A drive wheel for indoor vehicles needs its running surface, 160 mm in diameter; 5,000 wheels are built each year.

Measure z from the middle of the running face, toward the cover. The tread sits on an aluminium drum, 122 across at z -23 and widening by 1° a side up to a flange, 131 across, at z 17.5 to 21.5. Six lugs 8.4 across and twelve ribs 5 across, centred on a 122 circle, stand out of the drum below the flange. The cover, 132 across, begins at z 21.5 and must come off without touching the tread.

The wheel carries 750 N, with shocks of 2,250 N. It pulls with up to 187 N and scrubs sideways with up to 450 N when the vehicle pivots. Floors are smooth and should not be marked.

Scrubbing on the spot wears a tread faster than rolling does, so the material is polyurethane rubber of 90 Shore A. It is cast directly on the drum, which bonds it and fills the space round lugs and ribs. One cut then trues the running face.

Torque hardly loads the bond. 187 N at the floor is about 246 N at the drum, and over some 15,000 mm² that is below 0.02 MPa. The lugs and ribs are there to keep the tread turning with the drum if the bond ever ages, and the flange stops it from sliding toward the cover. The other way only the bond holds it, for drum, lugs and ribs all taper toward the closed end. The 450 N of scrubbing is on average just 0.03 MPa over the same area, but a tread whose bond has let go can work its way off, so a wheel with a tread loose at its edge must be replaced.

The running face is 40 wide, with 3 mm radii so that its edges do not tear when the wheel scrubs. The sides widen to 42 at the root, which backs up those edges. The root ends at z 21, half a millimetre short of the cover's joint, so the cover lifts off freely. Above the drum the tread is about 18.5 thick, which gives some cushion against floor joints.

The part in CadQuery (millimetres):

```python
"""Tread."""

from math import radians, tan
import cadquery as cq

WHEEL_D, TREAD_W, TREAD_ROOT_W, TREAD_EDGE_R = 160, 40, 42, 3
TREAD_Z = 34  # middle of tread; names that end in _Z are heights above the drum's closed end
JOINT_Z = 55.5
COVER_D = 132
SCREWS = 6
SCREW_PCD = 122
DRAFT = 3
END_D, DRUM_D, DRUM_Z, DRUM_DRAFT = 100, 122, 11, 1  # closed end and drum
FLANGE_D, FLANGE_T = 131, 4
DRUM_BORE = 115
LUG_D, LUG_L, KEY_RIB_D, KEY_RIB_L = 8.4, 14, 5, 31  # screw lugs and ribs key the tread
KEY_RIB_TURNS = (20, 40)  # from each lug


def slope(length, angle=DRAFT):
    return length * tan(radians(angle))


def outline(corners):
    """A sketch through corners (u, v) or (u, v, radius)."""
    points = [c[:2] for c in corners]
    sketch = cq.Sketch().polygon(points + points[:1])
    for u, v, radius in (c for c in corners if len(c) == 3):
        sketch.reset().vertices(cq.selectors.NearestToPointSelector((u, v, 0))).fillet(radius)
    return sketch.reset()


def turned(corners):
    """The outline, drawn in XZ, revolved about Z."""
    return cq.Workplane("XZ").placeSketch(outline(corners)).revolve(360, (0, 0, 0), (0, 1, 0))


def drum_r(z):
    return DRUM_D / 2 + slope(z - DRUM_Z, DRUM_DRAFT)


def shell_outside():
    """Drum, flange, screw lugs and ribs: what the tread is cast on."""
    under = JOINT_Z - FLANGE_T
    outside = turned([(0, 0), (END_D / 2, 0, 6), (DRUM_D / 2, DRUM_Z, 4), (drum_r(under), under, 1),
                      (FLANGE_D / 2, under), (FLANGE_D / 2, JOINT_Z), (0, JOINT_Z)])
    for d, length, angles in ((LUG_D, LUG_L, (0,)), (KEY_RIB_D, KEY_RIB_L, KEY_RIB_TURNS)):
        cone = cq.Solid.makeCone(d / 2 - slope(length, DRUM_DRAFT), d / 2, length,
                                 cq.Vector(0, 0, -length), cq.Vector(0, 0, 1))
        lug = (
            cq.Workplane(obj=cone)
            .edges("<Z").fillet(1)
            .rotate((0, 0, 0), (0, 0, 1), 180)
            .val()
        )
        for angle in angles:
            lugs = (
                cq.Workplane("XY", origin=(0, 0, under))
                .polarArray(SCREW_PCD / 2, angle, 360, SCREWS)
                .eachpoint(lambda loc: lug.moved(loc))
            )
            outside = outside.union(lugs)
    return outside


def tread_section():
    """Flat running face with rounded edges; the sides thicken a little toward the hub."""
    r, root, hub = WHEEL_D / 2, TREAD_ROOT_W / 2, DRUM_BORE / 2
    side = [(hub, root), (COVER_D / 2, root), (r, TREAD_W / 2, TREAD_EDGE_R)]
    return side + [(c[0], -c[1], *c[2:]) for c in reversed(side)]


core = shell_outside()
result = turned(tread_section()).cut(core.translate((0, 0, -TREAD_Z)))
```
